- Side member of a platform section in a folding ladder; 200,000 a year.
- Datum: pivot A. Pivot B is 840 mm along. The pivots lie 32 mm off the stile's centre line, on opposite sides.
- Each end takes a steel hinge arm, 52.4 x 21.6 mm with 4.8 mm corners, reaching 122 mm from its pivot. Its 6 mm rivets sit 15.5 mm off the centre line: 70 and 96 mm from the pivot on the pivot's side, 86 and 112 mm on the other.
- Hinge covers 94 mm across turn about both pivots.
- Three rungs cross at 140, 420 and 700 mm, 27.2 mm square with 5.5 mm corners, their shoulders 26.5 mm apart.
- Folded, the next stile's centre line lies 64 mm away, with a 7.9 mm high grip between.
- Bending: 400 Nm at a rung beside a pivot.
- Outdoor use; the shop can't punch tube.

Bending of 400 Nm at a rung hole settles the section. Folding leaves 56.1 mm of depth, so I take 56 mm, and 26.5 mm of width between the rungs' shoulders.

An extruded 6063-T6 tube with a 1.4 mm wall would see about 120 MPa there. Filling the inner corners to a 5.3 mm radius, which the arm's 4.8 mm corners still clear, brings it under 100 MPa against a yield of 170. The metal sits far from the neutral axis, where it works hardest.

Inner ribs 0.75 mm high guide the arm and thicken the wall to 2.15 mm under the rivets. The bore leaves the arm 0.4 mm at each edge and 0.3 mm at each face.

The tube is sawn to 724 mm, starting 58 mm from each pivot, clear of the covers. The rung holes are routed, as there is no punch, and the 6.2 mm rivet holes are drilled.

The part in FreeCAD (millimetres):

```python
"""Middle stile. x runs from pivot A, y from the stile's centre line: pivot A lies at y = -32, pivot B at y = 32."""

import math

import FreeCAD as App
import Part
from FreeCAD import Vector

PITCH = 280
SECTION = 3 * PITCH  # pivot to pivot
RUNGS = [PITCH / 2 + k * PITCH for k in range(3)]
WALL = 1.4  # of the stile
STILE_D, STILE_W, STILE_R = 56, 26.5, 3
BAND_W, BAND_H, BAND_SLOPE = 6, 0.3, 20  # raised edges of the stile's wide faces
PAD_W, PAD_H, PAD_Y = 10, 0.75, 15.5  # inner ribs that guide the hinge's arm and give the rivets their bearing
FILL_R = 5.3  # the middle stiles carry the greatest moment, and their corners are filled inside
STILE_START = 58
RUNG_HOLE, RUNG_HOLE_R = 27.2, 5.5  # square holes for the rungs, and their corners
RIVET_HOLE = 6.2
LEG_RIVETS = [(70, -PAD_Y), (96, -PAD_Y), (86, PAD_Y), (112, PAD_Y)]
DECK_RIVETS = LEG_RIVETS + [(SECTION - x, -y) for x, y in LEG_RIVETS]

X = Vector(1, 0, 0)
Z = Vector(0, 0, 1)

end = SECTION - STILE_START
length = end - STILE_START


def rounded_box(x, dx, dy, dz, axis, radius):
    """Box from x, centred in y and z, with its edges along axis rounded."""
    box = Part.makeBox(dx, dy, dz, Vector(x, -dy / 2, -dz / 2))
    edges = [e for e in box.Edges if abs(e.tangentAt(e.FirstParameter).dot(axis)) > 0.99]
    return box.makeFillet(radius, edges)


def prism(points):
    """Polygon of (y, z) points, extruded over the stile's length."""
    corners = [Vector(STILE_START, y, z) for y, z in points]
    return Part.Face(Part.makePolygon(corners + corners[:1])).extrude(X * length)


rail = rounded_box(STILE_START, length, STILE_D, STILE_W + 2 * BAND_H, X, STILE_R)

# shallow recess between the raised edges, on both wide faces
top = STILE_D / 2 - BAND_W
bottom = top - BAND_H / math.tan(math.radians(BAND_SLOPE))
z = STILE_W / 2
recess = prism([(-top, z + BAND_H), (-bottom, z), (bottom, z), (top, z + BAND_H)])
rail = rail.cut(recess).cut(recess.mirror(Vector(0, 0, 0), Z))

# cavity between the pads, with filled corners
inner_w = STILE_W - 2 * WALL
cavity = rounded_box(STILE_START, length, STILE_D - 2 * WALL, inner_w - 2 * PAD_H, X, FILL_R)
rail = rail.cut(cavity)

# deeper channel between the pads' 45 degree flanks
y = PAD_Y - PAD_W / 2
z = inner_w / 2
channel = prism(
    [
        (y + PAD_H, z - PAD_H),
        (y, z),
        (-y, z),
        (-y - PAD_H, z - PAD_H),
        (-y - PAD_H, -z + PAD_H),
        (-y, -z),
        (y, -z),
        (y + PAD_H, -z + PAD_H),
    ]
)
rail = rail.cut(channel)

rung_holes = [
    rounded_box(x - RUNG_HOLE / 2, RUNG_HOLE, RUNG_HOLE, 2 * STILE_W, Z, RUNG_HOLE_R)
    for x in RUNGS
]
rivet_holes = [
    Part.makeCylinder(RIVET_HOLE / 2, 2 * STILE_W, Vector(x, y, -STILE_W))
    for x, y in DECK_RIVETS
]

result = rail.cut(rung_holes + rivet_holes).removeSplitter()
Part.show(result)
```
